- Carries a pair of terminals that fire a customer's tool from a bomb disposal robot. No current may leak to the metal behind it, also in the wet.
- Datum: the plate's centre on a flat, painted metal wall.
- Wall: M4 fixing holes at ±12 across, 11 below.
- Two terminals with M4 studs 10 mm long and knobs 15 mm across, worked with gloved fingers. Each stud takes a 0.8 mm ring lug, 8 mm across, and a 3.2 mm nut, 7 mm across flats, from behind.
- The 3 mm lead arrives in one of two ways: through the wall at 0 across, 8 above, or along the wall from either end.
- −20 to 50 °C, rain and mud.
- Six on each robot, 240 a year.

Acetal insulates, takes up hardly any water and mills cleanly, so the plate itself is the insulator and no bushes are needed. At 240 a year a mould isn't worth it.

The block is 42 × 40 mm and 13 mm thick. A channel 13 mm wide and 8 mm deep runs along its back, open at both ends. The lead can therefore come from the wall behind or from either side, and one piece serves every place.

The terminals sit 18 mm apart, which leaves 3 mm between their knobs. Under them 5 mm of acetal remain. Lug and nut take 4 mm more, so the 10 mm stud stands 1 mm out of the nut, and its end stays 3 mm clear of the metal.

That gap insulates only while it is dry. Left empty, the channel would let in rain and mud at its open ends, which can bridge the 3 mm and carry current to the wall, and the plate would miss the need in the wet. Once the lead is on, the channel is therefore packed with insulating butyl putty over its full 8 mm depth and 42 mm length, slightly proud, before the plate is screwed down. Lugs, nuts and stud ends are then buried, and the surplus squeezes out at the ends. That takes about 4 cm³ of putty a plate. It stays soft, so the plate can come off again for a new lead, but the channel must then be packed afresh.

The two fixing holes, 4.5 mm, lie below the channel in the full thickness. There the screws clamp solid material and are walled off from the live parts.

The model, in CadQuery:

```python
"""Terminal plate."""

import cadquery as cq

CLEAR = {3: 3.4, 4: 4.5, 5: 5.5, 6: 6.6, 8: 9, 10: 11}


def pair(x, y=0):
    return [(-x, y), (x, y)]


TERMINAL_T, TERMINAL_WAY, TERMINAL_BOLTS, TERMINAL_POSTS = 13, 8, pair(12, -11), pair(9, 8)

# room for lugs and nuts, clear of the metal; packed with butyl putty once wired
way = cq.Workplane("XY", origin=(0, 8, 0)).box(42, 13, TERMINAL_WAY, centered=(True, True, False))

result = (
    cq.Workplane("XY")
    .box(42, 40, TERMINAL_T, centered=(True, True, False))
    .edges("|Z")
    .fillet(4)
    .cut(way)
    .faces(">Z")
    .workplane(origin=(0, 0, 0))
    .pushPoints(TERMINAL_BOLTS)
    .hole(CLEAR[4])
    .faces(">Z")
    .workplane(origin=(0, 0, 0))
    .pushPoints(TERMINAL_POSTS)
    .hole(4.2)
)
```
